Each of our two transfer arms pushes a wafer fork 1,060 mm, into a reactor. A magnetic follower inside a sealed, level housing moves the fork's rod, and a hand-pushed magnet sleeve outside pulls the follower along. The fork must not roll about its axis.

Please design the housing's long middle piece. Measure from the end face of the 63.5 mm square nose block that carries it.

- The follower is 47.5 mm square and 88 mm long. The sleeve is as long, with a 51.1 mm square opening.
- Both travel between 24 and 1,172 mm.
- A clamped stop behind them has its screw at 1,210 mm. That screw must bear on the 12.7 mm thick end cap.

The far end is unsupported. With the arm parked, its load is about 40 N, roughly 1,150 mm out. There is vacuum inside and air outside, and the arm is baked at 150 °C. Eight pieces a year.

A square tube stops the follower and sleeve from turning, so the fork stays level without a separate guide. Stock tube sawn to length will do only if its seam is flush inside and each length is gauged first. 304L lets the magnets' field through, and welds to the nose and cap.

The tube is 50.8 mm outside with a 1.5 mm wall, which leaves 0.15 mm of play per side for both follower and sleeve. A thicker wall would use up that play.

Ordinary stock doesn't promise that play. Its wall may be 10% over, which is 0.15 mm, its outside a few tenths over, and its weld seam may stand proud inside. So order tube with the seam rolled flush. Before sawing, pass a block 47.6 mm square and 88 mm long, its corners rounded by 8 mm, through each length, and over it a collar as long, with a 51.0 mm square opening whose corners are rounded by 3 mm like the sleeve's. Reject any length that stops either.

Flat walls are the weak point under air pressure. Taken as fixed at the corners, a strip 1 mm wide sees 0.101 × 49.3² / 12 = 20.5 N mm, or 6 × 20.5 / 1.5² = 55 MPa. It bows inward about 0.03 mm, which still clears the follower in a length that only just passes the block, with (47.6 − 47.5) / 2 = 0.05 mm of play per side.

As a cantilever the tube has I = 116,000 mm⁴, so the parked load bends it 40 × 1,150³ / (3 × 193,000 × 116,000) = 0.9 mm.

It is 1,204 mm long. The end cap then lies from 1,204 to 1,216.7 mm, and the rear stop's screw lands on solid metal instead of the thin wall.

The model, in CadQuery:

```python
"""Arm tube. z runs outward along the arm from the face of the flange that carries the nose block; the block's end face, the brief's datum, is at z = 112."""

import cadquery as cq

THIN_WALL = 1.5
ARM_STROKE = 1060
ARM_STOP = 136
ARM_CARRIAGE_L = 88
ARM_CARRIAGE = ARM_STOP + ARM_STROKE            # along the arm, from its flange's face

ARM_TUBE, ARM_WALL, ARM_NOSE = 50.8, THIN_WALL, 112
ARM_END = ARM_CARRIAGE + ARM_CARRIAGE_L
ARM_CAP_Z = ARM_END + 32


def slab(width, z0, z1, r):
    """A square block between two heights, its edges along z rounded by r."""
    return (
        cq.Workplane("XY", origin=(0, 0, z0))
        .rect(width, width)
        .extrude(z1 - z0)
        .edges("|Z")
        .fillet(r)
    )


def make_arm_tube():
    tube = slab(ARM_TUBE, ARM_NOSE, ARM_CAP_Z, r=3)
    bore = slab(ARM_TUBE - 2 * ARM_WALL, ARM_NOSE, ARM_CAP_Z, r=3 - ARM_WALL)
    return tube.cut(bore)


result = make_arm_tube()
```
